Two upright plates hold the ends of a sheet feeder's rollers. Something has to keep them parallel where they hang out over the press; this part does it, at three places.

- The plates' inner faces must stand 640 mm apart. The rollers between them have only 1 mm of end play.
- Each plate is 15 mm thick, with an 11 mm hole on the part's axis for an M10 x 35 screw from outside.
- Sheet passes 38 mm below the axis. Rollers of 60 mm diameter turn on both sides, with their axes 89 mm away.
- Push or pull along the part: about 500 N when the head runs into an end stop.
- Oil mist.
- 180 a year.

Length is what matters here, because the plates' distance sets the rollers' end play. The rod is sawn from 20 mm round bright bar in S235 and both ends are milled to give 640 mm. The bar's own surface needs no turning, and zinc keeps off rust.

The diameter comes from the ends, not from the 500 N. Each end must seat round an 11 mm hole, and 20 mm leaves a ring 4.5 mm wide for the clamped joint. It also leaves 5 mm of wall round the M10 thread.

The screw reaches 20 mm into the rod after the 15 mm plate, so the thread is 24 mm deep. The rod stays 28 mm above the sheet's path and 49 mm from the rollers.

The model, in OpenSCAD:

```openscad
// Tie rod.

$fn = 96;

INNER_Y = 320;  // half the width between the side plates
ROD_D = 20;
THREAD = 10;
PITCH = 1.5;
THREAD_DEPTH = 24;
eps = 0.01;

// A blind tapped hole down from z = 0, with the tap drill three pitches deeper.
module tapped(m, pitch, depth) {
    core = (m - pitch) / 2;
    floor_depth = depth + 3 * pitch;
    rotate_extrude()
        polygon([
            [0, eps],
            [0, -floor_depth - 0.6 * core],
            [core, -floor_depth],
            [core, -depth],
            [m / 2, -depth],
            [m / 2, eps]
        ]);
}

difference() {
    cylinder(d = ROD_D, h = 2 * INNER_Y);
    rotate([180, 0, 0])
        tapped(THREAD, PITCH, THREAD_DEPTH);
    translate([0, 0, 2 * INNER_Y])
        tapped(THREAD, PITCH, THREAD_DEPTH);
}
```
